Please design the piece that carries one side of a driverless forklift's battery floor on the leg below it. Measure outward from the truck's centreline, up from the ground, and forward from the bulkhead's front face.

- Leg: a channel lying open side inward, top face at 220, from 372 to 423 out. Its top flange is 18 thick and its web takes the outer 18.
- Battery floor: underside at 270, outer edge at 397, from 0 to 345 forward.
- Bulkhead: reaches 397 out at this height.
- A moving frame slides past inside, its outer face at 363, up to a height of 255. Never touch it.

Battery and floor put about 1.5 kN on each side; allow double for bumps. It works indoors. We need 300 a year, two per truck.

The gap is 50 high and the floor is 345 deep, so a plain plate on edge, 345 × 50, fills it and supports the floor along its whole depth. Posts would leave the floor to span between them.

I make it 25 thick. That runs from the channel's inner tip at 372 to the floor's edge at 397: nothing stands out beyond the floor, and the moving frame keeps 9 mm.

Load hardly matters. 3 kN over 345 × 25 is 0.35 MPa. The plate stands 20.5 mm inboard of the channel's web, so it bends the flange: 3,000 / 345 × 20.5 × 6 / 18² = 3.3 MPa.

S355 plate, laser cut, welds to the leg, floor and bulkhead. There are no holes, so one piece fits both sides. The flange's free 26 mm outside gives room for a fillet there.

The model, in OpenSCAD:

```openscad
// Sill, laid flat as it is cut: x runs forward, with the bulkhead's front face at -1085; y is the height above the ground; z is the thickness.

$fn = 96;

LEG_RAIL = [145, 51, 18];  // rolled channel: back, flange, wall
LEG_IN = 372;
LEG_Z = 75;
FRAME_HALF = 397;
BULKHEAD_Y = -1085;
BATTERY_FLOOR_Z = 270;
WALL_Y = -740;

translate([BULKHEAD_Y, LEG_Z + LEG_RAIL[0], 0])
    cube([WALL_Y - BULKHEAD_Y, BATTERY_FLOOR_Z - LEG_Z - LEG_RAIL[0], FRAME_HALF - LEG_IN]);
```
